Two posts carry the wafer holder above the source in a vacuum coater; we build 20 machines a year, so 40 posts.

Zero is the top face of the liner's ring, on the post's axis, which stands 77.5 mm from the chamber's axis.
- Below: the ring is 1 mm thick with a 6.6 mm hole. Under it the aluminium block has a blind M6 thread, 11 mm deep. The post also holds the ring down.
- Above: the holder's underside must lie at 102 mm. It comes with a vented M6 screw that reaches 8.4 mm below that face.
- Room: the post must stay outside the liner's 68 mm radius, where vapour rises, and inside the glass jar's 88 mm radius.

The jar weighs 17 N and may lean on the post's top as it is lifted off. The chamber has to reach 1e-3 Pa, so no air may stay trapped. Metal vapour coats everything in there.

I turn the post from 12 mm bright bar in 304 stainless, which gives off little gas in vacuum, and have it blackened. At 77.5 mm from the axis it reaches from 71.5 to 83.5 mm, clear of both liner and jar.

The shoulders are 102 mm apart and set the wafer's height. An 11 mm M6 stud passes the 1 mm ring and enters the block by 10 mm, so it cannot bottom. The upper end is tapped M6, 11 mm deep.

A blind thread traps air, which would leak out for hours. A 1.5 mm hole therefore runs up through the stud into a 3 mm cross hole just above the shoulder. The same cross hole takes a tommy bar, so the round post needs no flats.

A leaning jar bends the foot with 17 x 102 = 1.7 N m. Against tipping over the shoulder's edge, the stud pulls with about 1730/5.7 = 300 N, or 22 MPa in its drilled 4.5 mm neck.

The model, in build123d:

```python
"""Holder post."""

import math
from functools import cache
from build123d import *

PITCH, FINE_PITCH = {2: 0.4, 3: 0.5, 4: 0.7, 5: 0.8, 6: 1, 8: 1.25}, 1
CORE = {2: 1.6, 3: 2.5, 4: 3.3, 5: 4.2, 6: 5, 8: 6.8}
TAP_RUN_OUT = 3
EDGE = 0.3
POST_D = 12
POST_L = 102
POST_STUD, POST_TAP, POST_VENT, TOMMY_D, TOMMY_H = 11, 11, 1.5, 3, 3
DOWN = (Align.CENTER, Align.CENTER, Align.MAX)


def section(*corners):
    """Half section of a round piece, from its corners as (diameter, z)."""
    with BuildSketch(Plane.XZ) as half:
        with BuildLine():
            Polyline(*[(d / 2, z) for d, z in corners], close=True)
        make_face()
    return half.sketch


def rims(piece, diameter):
    """The round edges of that diameter, from the lowest up."""
    return piece.edges().filter_by(GeomType.CIRCLE).filter_by(lambda e: abs(2 * e.radius - diameter) < 0.001).sort_by(Axis.Z)


@cache
def tapped(d, depth):
    """A blind tapped hole down from z = 0."""
    floor = -depth - TAP_RUN_OUT * PITCH[d]
    with BuildPart() as hole:
        revolve(section((0, 0), (d, 0), (d, -depth), (CORE[d], -depth), (CORE[d], floor), (0, floor - 0.3 * CORE[d])), Axis.Z)
    return hole.part


def relief(d, pitch):
    """Diameter and width of the relief behind an outside thread."""
    return round(d - 1.5 * pitch, 1), round(2 * max(pitch, FINE_PITCH), 1)


def stud(d, shoulder, tip, pitch=None):
    """Corners of a threaded end, from the relief at its shoulder to its chamfered tip."""
    neck, width = relief(d, pitch or PITCH[d])
    way = math.copysign(1, tip - shoulder)
    return [(neck, shoulder), (neck, shoulder + way * width), (d, shoulder + way * width), (d, tip - way * (d - neck) / 2), (neck, tip)]


@cache
def make_holder_post():
    with BuildPart() as post:
        revolve(section((0, POST_L), (POST_D, POST_L), (POST_D, 0), *stud(6, 0, -POST_STUD), (0, -POST_STUD)), Axis.Z)
        chamfer(rims(post, POST_D), EDGE)
        with Locations((0, 0, POST_L)):
            add(tapped(6, POST_TAP), mode=Mode.SUBTRACT)
        with Locations((0, 0, TOMMY_H)):  # a cross hole takes a tommy bar and vents the stud's blind hole
            Cylinder(TOMMY_D / 2, 2 * POST_D, rotation=(90, 0, 0), mode=Mode.SUBTRACT)
            Cylinder(POST_VENT / 2, POST_STUD + TOMMY_H, align=DOWN, mode=Mode.SUBTRACT)
    return post.part


result = make_holder_post()
```
